Two SPZ V-belts, 12 mm apart, drive a vacuum pump from a 63 mm pulley on a 1,420 r/min motor, and the pump should turn at about 320 r/min. Design the pump's pulley, which also has to smooth the pressure pulses in each turn. It sits on a 25 mm shaft seat that is 33 mm long from a shoulder with a 0.8 mm corner radius, with an 8 x 7 x 28 mm key sunk 4 mm. An M12 nut clamps it through a 35 mm washer. From the shoulder, the belts' middle lies 25 mm out and a guard's back wall 60 mm; the guard leaves 148 mm of radius. Screw heads on a 76 mm circle reach 2 mm past the shoulder. Torque is 31.5 N m, 69 at peak. Make it for 1,000 a year in an iron foundry.

The speed sets the size: 63 x 1,420/320 gives a datum diameter of 280 mm. The outside is then 284 mm, 6 mm inside the guard.

Grey iron suits both jobs, and the foundry can cast web and windows in one. The rim is 30 mm wide and 23 mm deep, which puts about 3 kg at the largest radius, where it smooths best. A 10 mm web joins it to the hub, lightened by four 70 mm windows. The web starts 20 mm from the shoulder, well clear of the screw heads.

The 54 mm hub is 34 mm long, 1 mm more than the shaft's seat, so the washer clamps the hub and not the shaft. A 1 mm chamfer in the bore clears the shoulder's radius. At peak torque the key carries 69/0.0125 = 5.5 kN, about 110 MPa on the keyway's side, which iron takes in compression. The two 38 degree grooves and the bore are turned, the keyway is broached, and the pulley is balanced.

The part in CadQuery (millimetres):

```python
"""Pump pulley. Also the flywheel; z runs from the shaft's shoulder."""

from math import radians, tan
import cadquery as cq

PULLEY_SEAT_D = 25
KEY_W = 8
KEYWAY_DEPTH = 3.3
PUMP_DATUM = 280
GROOVE_PITCH = 12
GROOVE_DEPTH = 11
DATUM_W = 8.5
DATUM_DEPTH = 2
BELT_Y, PULLEY_W, PULLEY_HUB_L, PULLEY_HUB_D, PULLEY_RIM_BORE = 353, 30, 34, 54, 238
PULLEY_HOLES, PULLEY_HOLE_D, PULLEY_HOLE_PCD = 4, 70, 156
PULLEY_Y = 328
HUB_LEAD = 1


def outline(points):
    """A sketch through corners (u, v) or (u, v, radius)."""
    corners = [p[:2] for p in points]
    sketch = cq.Sketch().polygon(corners + corners[:1])
    for u, v, radius in (p for p in points if len(p) == 3):
        sketch.reset().vertices(cq.selectors.NearestToPointSelector((u, v, 0))).fillet(radius)
    return sketch.reset()


def turned(points):
    """Revolves corners (r, z) about z."""
    return cq.Workplane("XZ").placeSketch(outline(points)).revolve()


def keyed_bore(bore, length):
    """A hub's bore along z, with a lead-in at z = 0 and its keyway toward +y."""
    keyway = cq.Workplane("XY").box(KEY_W, bore / 2 + KEYWAY_DEPTH, length, centered=(True, False, False))
    return turned(
        [(0, 0), (bore / 2 + HUB_LEAD, 0), (bore / 2, HUB_LEAD), (bore / 2, length), (0, length)]
    ).union(keyway)


def vee(datum, middle, angle, depth):
    """Corners (r, z) of an SPZ section."""
    top, slope = datum / 2 + DATUM_DEPTH, tan(radians(angle / 2))
    wide, narrow = DATUM_W / 2 + DATUM_DEPTH * slope, DATUM_W / 2 - (depth - DATUM_DEPTH) * slope
    return [(top, middle - wide), (top, middle + wide), (top - depth, middle + narrow), (top - depth, middle - narrow)]


def pump_pulley_casting():
    r, rim, hub, middle = PUMP_DATUM / 2 + DATUM_DEPTH, PULLEY_RIM_BORE / 2, PULLEY_HUB_D / 2, BELT_Y - PULLEY_Y
    near, far = middle - PULLEY_W / 2, middle + PULLEY_W / 2
    pulley = turned([(0, 0), (hub, 0, 2), (hub + 1, middle - 5, 5), (rim - 1, middle - 5, 4), (rim, near), (r, near), (r, far),
                     (rim, far), (rim - 1, middle + 5, 4), (hub + 0.5, middle + 5, 3), (hub, PULLEY_HUB_L), (0, PULLEY_HUB_L)])
    hole = PULLEY_HOLE_D / 2
    cutter = turned([(0, middle - 6), (hole + 0.5, middle - 6), (hole, middle), (hole + 0.5, middle + 6), (0, middle + 6)])
    cutter = cutter.translate((PULLEY_HOLE_PCD / 2, 0, 0))
    for k in range(PULLEY_HOLES):
        pulley = pulley.cut(cutter.rotate((0, 0, 0), (0, 0, 1), 45 + 360 * k / PULLEY_HOLES))
    return pulley


PUMP_GROOVES = [vee(PUMP_DATUM, BELT_Y - PULLEY_Y + side * GROOVE_PITCH / 2, 38, GROOVE_DEPTH) for side in (-1, 1)]

pulley = pump_pulley_casting()
for groove in PUMP_GROOVES:
    pulley = pulley.cut(turned(groove))

result = pulley.cut(keyed_bore(PULLEY_SEAT_D, PULLEY_HUB_L))
```
